A 160 mm rubber suction cup for lifting boards needs a stiff core that the rubber can be moulded onto, and that joins it to its stem. Heights count from the cup's lips. The stem's hexagon seats at 25 mm, with a G1/2 stud 12 mm long and an 18 x 2 mm O-ring at its root; air is drawn through the stud. The rubber body is 133 mm across, and a held board comes up to 8 mm. A plugged M5 port for a vacuum gauge belongs 45 mm from the axis. The cup pulls with 500 N and is pushed sideways with 200 N. Thirteen ride on each gripper, where mass costs payload: 325 a year.

The core must grip the rubber by shape as well as by bond. So its edge is a thin rim, 122 mm across and 4 mm thick, set below the top face: rubber closes over it from above and from below. Inside the rim the plate is 8 mm thick.

That is too little for the stud, so a hub 34 mm across reaches down to 12 mm. The G1/2 thread then runs right through, with 9.4 mm of thread below the O-ring's counterbore, and the hub still clears a held board by 4 mm. The M5 gauge port goes straight through the plate.

All but that port is round, so the piece is turned from a sawn slice of 6061. One weighs about 0.22 kg, 2.9 kg for thirteen; in steel they would weigh 8.4 kg. Tumbling takes off sharp edges before anodising.

CAD program (CadQuery, mm):

```python
"""Cup plate."""

import cadquery as cq

M5 = (5, 0.8, 4.2)
G12 = (20.955, 1.814, 19)  # ISO 228 G1/2
LEAD_IN = 0.4
CUP_H = 25
PLATE_D, PLATE_PORT_R = 106, 45
PLATE_RIM_D, PLATE_RIM_TOP, PLATE_UNDER, PLATE_HUB_D, PLATE_HUB = 122, 21, 17, 34, 12
G12_GLAND = (18, 21.3, 3.6)

PLATE_UNDERSIDE = [(PLATE_RIM_D / 2, PLATE_UNDER), (PLATE_HUB_D / 2, PLATE_UNDER), (PLATE_HUB_D / 2, PLATE_HUB)]
PLATE_TOPSIDE = [(PLATE_RIM_D / 2, PLATE_RIM_TOP), (PLATE_D / 2, PLATE_RIM_TOP), (PLATE_D / 2, CUP_H)]

plate = (
    cq.Workplane("XZ")
    .polyline([(0, PLATE_HUB), *reversed(PLATE_UNDERSIDE), *PLATE_TOPSIDE, (0, CUP_H)])
    .close()
    .revolve(360, (0, 0), (0, 1))
    # G1/2 port with the O-ring's counterbore and its lead-in
    .faces(">Z")
    .workplane(origin=(0, 0, CUP_H))
    .cboreHole(G12[0], G12_GLAND[1], G12_GLAND[2])
    .faces(">Z")
    .edges(cq.selectors.RadiusNthSelector(0))
    .chamfer(LEAD_IN)
    # M5 clearance
    .faces(">Z")
    .workplane(origin=(0, 0, CUP_H))
    .pushPoints([(0, -PLATE_PORT_R)])
    .hole(M5[0])
)

result = plate
```
